Background: upright partitions separate the columns of plates in a freezer rack and hold up the shelves on both sides. Datum: x from the rack's open front, z from mid-height; sizes in mm.

Requirements:
- Slides in from the front between a top and a floor 298.8 apart, and stops on a rear wall at x = 139.4. All three are 0.6 thick.
- The rear wall has slots for it, 9 high and 0.7 wide, at z = ±120.
- A 3 mm pin in the floor, at x = 45 and 7.5 from the partition's far face, holds it for spot welding.
- Shelves on both sides have their tops at z = 0 and 12 deep flanges welded to it. A pin at x = 45, z = −7.5 lines up a shelf.
- Carries half of two plate stacks, 10 N in all.
- Mass 200 g or less.
- Frost, washing, 121 °C steam.
- 4,000 a year.

The load is tiny, so mass sets the thickness. In 0.5 mm 304 stainless the piece weighs 177 g; in 0.6 mm it would be about 212 g. Treated as a plain strut 150 mm high, the lower half buckles at about 120 N, against 10 N.

It is laser cut and gets two bends on the press brake, with an inside radius of one thickness. The 12 mm flanges at top and foot both face the same way and leave room for a weld electrode beside the wall. At 298.5 mm high it slides in with 0.3 mm of play, which the electrodes close at the welds.

The rear edge stops on the rear wall, and two 8 mm tabs enter its slots, so the back needs no fixture. The flanges end 2 mm short of the rear wall to clear the bends there. A pin hole in the foot flange and one in the wall fix the rest.

CAD program (CadQuery, mm):

```python
"""Divider."""

import cadquery as cq

DEPTH = 140
HEIGHT = 300
T, T_DIVIDER = 0.6, 0.5  # shell and dividers; a square bend's inside radius is one thickness
FLANGE = 12  # weld flanges of dividers, end walls and shelves
CORNER, RELIEF = 1, 2  # radius on cut corners; a flange ends this far short of a bend across it
INSIDE = DEPTH - T
FIT = 0.3  # lets walls and shelves slide in; the electrodes close it at the welds
WALL_HEIGHT = HEIGHT - 2 * T - FIT
EDGE_HEIGHT = WALL_HEIGHT - 5  # the rear edge stops short of the bends
SPOT_IN = 7.5
TAB = 8
WALL_TABS = (-120, 120)
PIN_D, PIN_X = 3, 45


def channel(t, front):
    """Upright wall with its back on y = 0, and a flange toward -y at top and foot."""
    length = INSIDE - RELIEF - front
    plane = cq.Workplane("YZ", origin=(front, 0, 0))
    hollow = (
        plane.moveTo(-(FLANGE + t) / 2, 0)
        .rect(FLANGE - t, WALL_HEIGHT - 2 * t)
        .extrude(length)
        .edges("|X and >Y")
        .fillet(t)
    )
    wall = (
        plane.moveTo(-FLANGE / 2, 0)
        .rect(FLANGE, WALL_HEIGHT)
        .extrude(length)
        .edges("|X and >Y")
        .fillet(2 * t)
        .cut(hollow)
        .edges("|Z and <Y")
        .fillet(CORNER)
    )
    holes = (
        cq.Workplane("XY")
        .moveTo(PIN_X, -SPOT_IN)
        .circle(PIN_D / 2)
        .extrude(HEIGHT / 2, both=True)
    )
    return wall.cut(holes)


# the rear edge stops on the rear wall
rear_edge = (
    cq.Workplane("XZ")
    .moveTo(INSIDE - RELIEF / 2, 0)
    .rect(RELIEF, EDGE_HEIGHT)
    .extrude(T_DIVIDER)
)
tabs = (
    cq.Workplane("XZ")
    .pushPoints([(DEPTH - T / 2, z) for z in WALL_TABS])
    .rect(T, TAB)
    .extrude(T_DIVIDER)
)

# for the pin that carries the shelves
pin_hole = (
    cq.Workplane("XZ")
    .moveTo(PIN_X, -SPOT_IN)
    .circle(PIN_D / 2)
    .extrude(T_DIVIDER)
)

result = channel(T_DIVIDER, 0).union(rear_edge).union(tabs).cut(pin_hole)
```
